- A yielding edge that narrows the gap between a cleaning robot's hard skirt and the carpet, along one flank.
- Datum: robot's middle at floor level, x aft.
- The skirt's inner face has a radius of 221.5 mm about (±25, 0), and its lower edge is 20 mm up.
- The trim runs from the front arch to the rear arch, whose edges lie 95 mm from the robot's centre line.
- It must clear 10 mm sills on level floor, and bend if it touches on a ramp.
- A 1.5 mm strap lies against the skirt's inside, from 23 mm up. Measured along the flank it covers x = 10 to 59.
- The same part serves the opposite flank, turned half round, where the strap lies at the other end.
- 40 a year, two per robot.

Rubber sheet of 1.5 mm bends at a threshold and follows the skirt without a mould. The blank is about 550 mm long and 19 mm high, cut flat and formed round the flank.

It hangs from 30 mm down to 11 mm. That clears a 10 mm sill by only 1 mm and gives a 10 mm lap on the skirt for bonding.

The strap would hold the rubber off the skirt, so the upper edge is notched from x = 9 to 60, down to 22.5 mm. That leaves 1 mm at each end of the strap and 0.5 mm below it. A second notch mirrors the first, so one shape fits both flanks; on each, one notch stays empty. Below the notches the lap is only 2.5 mm, so the bond there relies on the full-height rubber on either side.

CAD program (FreeCAD, mm):

```python
"""Skirt trim. Hangs from the inside of the skirt; it is notched for the strap, on either side of the robot."""

import math
import FreeCAD as App
import Part
from FreeCAD import Vector

SKIN = 1.5
DRUM_R, FLAT = 225, 25
BAND_R = 221.5
SKIRT_SEAM_X = 37
ARCH_HALF = 95
SEAM_RIVET_X = 24
SEAM_RIVET_Z = (31, 97)
TRIM_Z, TRIM_H = 11, 19
STRAP_BACK, STRAP_LAP, STRAP_EDGE = 14, 22, 8
UP = Vector(0, 0, 1)

QUARTER = math.pi * DRUM_R / 2
TAIL = 2 * (QUARTER + FLAT)


def front(angle):
    return math.radians(angle) * DRUM_R


def flank(x):
    return TAIL / 2 + x


def rear(angle):
    return TAIL - front(angle)


def on_oval(r, u, z=0):
    """The point at station u, from 0 to TAIL, on the oval of radius r."""
    straight = min(max(u - QUARTER, 0), 2 * FLAT)
    angle = (u - straight) / DRUM_R
    out = Vector(-math.cos(angle), -math.sin(angle), 0)
    return Vector(straight - FLAT, 0, z) + out * r


def course(r, u0, u1, z=0):
    """The line round the oval from one station to another."""
    breaks = [QUARTER, TAIL - QUARTER]
    stations = [u0, *(u for u in breaks if u0 + 0.01 < u < u1 - 0.01), u1]
    edges = []
    for a, b in zip(stations, stations[1:]):
        p, m, q = (on_oval(r, u, z) for u in (a, (a + b) / 2, b))
        straight = (m - (p + q) * 0.5).Length < 1e-6
        curve = Part.LineSegment(p, q) if straight else Part.Arc(p, m, q)
        edges.append(curve.toShape())
    return edges


def wall(r, t, u0, u1, z=0):
    """The plan of a wall t thick inside the oval of radius r."""
    start, end = [Part.makeLine(on_oval(r, u, z), on_oval(r - t, u, z)) for u in (u0, u1)]
    outer, inner = course(r, u0, u1, z), course(r - t, u0, u1, z)
    return Part.Face(Part.Wire([*outer, end, *reversed(inner), start]))


angle = math.degrees(math.asin(ARCH_HALF / BAND_R))
trim = wall(BAND_R, SKIN, front(angle), rear(angle), TRIM_Z).extrude(UP * TRIM_H)
for end in (-1, 1):
    stations = sorted(flank(end * x) for x in (SEAM_RIVET_X - STRAP_BACK - 1, SKIRT_SEAM_X + STRAP_LAP + 1))
    notch = wall(BAND_R + 1, SKIN + 2, *stations, SEAM_RIVET_Z[0] - STRAP_EDGE - 0.5)
    trim = trim.cut(notch.extrude(UP * TRIM_H))

result = trim
Part.show(result)
```
